Across the front of a dispensing robot's welded base runs a rib that holds up the front of the sheet deck, carries a mains connector and lets the cables through. From the middle of the floor's top face, with x to the right and z up, the floor has two slots of 30.6 × 8.4 mm at x ±120 and is 5 mm thick, the deck's underside lies at z 136.5 with a screw at x 0, the connector takes two M4 screws at x −2, z 77 and 119, and 10 mm thick lugs, 20 mm high, are welded to the front at x 0 and ±335. Cables run fore and aft on both sides at z 30 to 70; someone may lean on the deck with 250 N; the shell leaves 703 mm of width, and 300 ribs are needed yearly.

The rib is a plate on edge: stiff upwards, and open wherever nothing needs support. I cut it by laser from 8 mm mild steel S235, which welds well and is thick enough for an M4 thread in its top edge.

- **Outline:** 700 mm wide and 136.5 mm high, so the deck rests on it.
- **Tabs:** two, 30 mm wide and 4 mm deep. They place the rib in the floor's slots and stay 1 mm inside the underside.
- **Windows:** two of 136 × 44 mm near the middle and two of 150 × 90 mm outside them, with 8 mm corners.
- **What stays between:** a 24 mm post in the middle, 12 mm between a small and a large window, and 40 mm at each end. The lugs are welded to the middle post and the ends.
- **Strength:** the band over a large window is 31.5 mm high. Its stress is 250 × 150 / 4 / (8 × 31.5² / 6) = 7 MPa.

The connector's holes and the top thread are drilled and tapped after welding.

CAD program (build123d, mm):

```python
"""Front rib. Its front face is y 0; the floor's top face, the brief's z 0, is z 20 here."""

from functools import cache
from itertools import product as combinations_of
from build123d import *

UP = (0, 0, 1)
RIGHT = (1, 0, 0)
BACK = (0, 1, 0)


def both(size, middle=0):
    return [middle - size, middle + size]


def grid(*axes):
    """Every point with one coordinate from each number or list."""
    return list(combinations_of(*(a if isinstance(a, (list, tuple)) else [a] for a in axes)))


PITCH = {3: 0.5, 4: 0.7, 5: 0.8, 6: 1.0, 8: 1.25, 12: 1.75}
SHEET = 1.5
Z_FLOOR = 15
Z_DECK = 158
FLOOR_T = 5
RIB_T = 8
FRAME_HALF = 350
Z_PAN = Z_FLOOR + FLOOR_T
Z_UNDER_DECK = Z_DECK - SHEET
Y_FRAME = -342
RIB_POST = 24
RIB_WINDOW = 136
RIB_TABS = both(120)
TAB_W = 30
COUPLER_AT = (-20, 118)
COUPLER_EARS = grid(18, both(21))
COUPLER_SCREWS = [(COUPLER_AT[0] + x, COUPLER_AT[1] + z) for x, z in COUPLER_EARS]
DECK_FRONT_SCREW = (0, Y_FRAME + RIB_T / 2)
ADD, CUT = Mode.ADD, Mode.SUBTRACT
XZ = Plane.XZ


def spot(point, out=UP):
    """A place on a face, with z pointing out of it."""
    return Location(Plane(Vector(point), BACK if abs(Vector(out).X) > 0.9 else RIGHT, out))


def pull(sketch, plane, span, mode=ADD):
    """Extrudes a sketch between two coordinates of the axis that stands on its plane."""
    way = Vector(BACK) if plane == XZ else plane.z_dir
    extrude(Pos(way * min(span)) * (plane * sketch), amount=abs(span[1] - span[0]), dir=way, mode=mode)


def block(xs, ys, zs, mode=ADD):
    with Locations(tuple(sum(s) / 2 for s in (xs, ys, zs))):
        Box(*(abs(b - a) for a, b in (xs, ys, zs)), mode=mode)


def prism(plane, corners, span, mode=ADD):
    """An extruded outline; a corner's third number is its radius."""
    with BuildSketch() as s:
        with BuildLine():
            Polyline([c[:2] for c in corners], close=True)
        make_face()
        for x, y, radius in (c for c in corners if len(c) == 3):
            fillet(s.vertices().sort_by_distance((x, y, 0))[0], radius)
    pull(s.sketch, plane, span, mode)


def pad(plane, middles, width, height, radius, span, mode=ADD):
    """Extruded rectangles with round corners; a slot where the radius is half the width."""
    with BuildSketch() as s, Locations(*middles):
        if 2 * radius < min(width, height):
            RectangleRounded(width, height, radius)
        else:
            SlotOverall(max(width, height), min(width, height), rotation=90 * (height > width))
    pull(s.sketch, plane, span, mode)


def rod(plane, middles, diameter, span, mode=ADD):
    with BuildSketch() as s, Locations(*middles):
        Circle(diameter / 2)
    pull(s.sketch, plane, span, mode)


def turned(profile, points=((0, 0, 0),), out=UP, mode=ADD):
    """Revolves a profile of (diameter, height) about the axis through each point."""
    with BuildPart(mode=Mode.PRIVATE) as shape:
        with BuildSketch(XZ):
            with BuildLine():
                Polyline([(d / 2, z) for d, z in profile], close=True)
            make_face()
        revolve(axis=Axis.Z)
    with Locations(*(spot(p, out) for p in points)):
        add(shape.part, mode=mode)


def tapped(points, out, size, depth):
    """A blind thread, with the tap drill three pitches deeper."""
    core, floor = size - PITCH[size], depth + 3 * PITCH[size]
    turned([(0, 0), (size, 0), (size, -depth), (core, -depth), (core, -floor), (0, -floor - 0.3 * core)], points, out, CUT)


def mirrored(half):
    """A symmetric outline from its right half."""
    return half + [(-c[0], *c[1:]) for c in reversed(half)]


def rib(half_outline, window_w=RIB_WINDOW):
    """A cross rib with two tabs that locate it in the floor and two cable windows."""
    prism(XZ, mirrored(half_outline), (0, RIB_T))
    for x in RIB_TABS:
        block(both(TAB_W / 2, x), (0, RIB_T), (Z_FLOOR + 1, Z_PAN))
    pad(XZ, grid(both((RIB_POST + window_w) / 2), 55), window_w, 44, 8, (0, RIB_T), CUT)


@cache
def make_front_rib():
    with BuildPart() as p:
        rib([(FRAME_HALF, Z_PAN), (FRAME_HALF, Z_UNDER_DECK, 3)])
        pad(XZ, grid(both(235), 80), 150, 90, 8, (0, RIB_T), CUT)
        rod(XZ, COUPLER_SCREWS, 4, (0, RIB_T), CUT)
        tapped([(DECK_FRONT_SCREW[0], RIB_T / 2, Z_UNDER_DECK)], UP, 4, 8)
    return p.part


result = make_front_rib()
```
